The right end of a band saw's welded base is its coolant sump. This part is the sump's bottom.
- Front and rear walls stand 688 mm apart. From the sump side of the left bulkhead to the right wall is 634 mm.
- Walls, bulkhead and baffle are 6 mm mild steel. The outer walls end 10 mm above the ground; the bulkhead, and the baffle 354 mm to its right, end 16 mm above it.
- The next bay's floor comes from the left and covers 1 mm of the bulkhead's lower edge. It must be joined here too.
- Feet under the two right-hand corners reach 10 mm above the ground. They are welded on after this part.
- Coolant stands 84 mm deep and must not leak. It is drained through the right wall.
- The part goes in from below, after the walls and the ribs above it are welded.
- 200 a year.

The sump needs a tight bottom that can be fitted after the walls. A flat plate of S235 does this, if it has room to go in; it is laser cut and painted with the base.

The walls stand 688 mm apart and are already welded. A plate of 635 x 688 mm would fill the opening and have no room to go in, and it would touch the right wall too. So this one measures 634 x 686 x 6 mm. That leaves 1 mm at the front, rear and right walls, which the welds fill.

The 6 mm fills the step between the bulkhead's edge and the outer walls' edges. The underside is then flush with the walls and lies on the feet, and its seams with walls and bulkhead can be reached from below. Strength does not set the thickness: between bulkhead and baffle the coolant bends the plate with only 0.00082 x 354² / 8 / 6 = 2 N/mm².

The plate begins 1 mm to the left of the sump, so it laps the bulkhead by 1 mm. The next floor laps it by 1 mm from the other side. That leaves a groove 4 mm wide under the 6 mm bulkhead, and one weld in it joins all three pieces.

The plate has no holes, as the drain is in the wall.

CAD program (OpenSCAD, mm):

```openscad
// Sump floor. Origin: the base's front left corner, on the ground.
// X runs to the right; the bulkhead's sump side is at x = deck_l.

$fn = 96;

base_l = 1700;
base_w = 700;
wall = 6;
foot_t = 10;
floor_z = foot_t + wall;
deck_l = 1060;
floor_lap = 1;
gap = 1;  // room to go in, at the front, rear and right walls; the welds fill it

inside_y = [wall, base_w - wall];

module block(xs, ys, zs) {
    translate([xs[0], ys[0], zs[0]])
        cube([xs[1] - xs[0], ys[1] - ys[0], zs[1] - zs[0]]);
}

block([deck_l - floor_lap, base_l - wall - gap], [inside_y[0] + gap, inside_y[1] - gap], [foot_t, floor_z]);
```
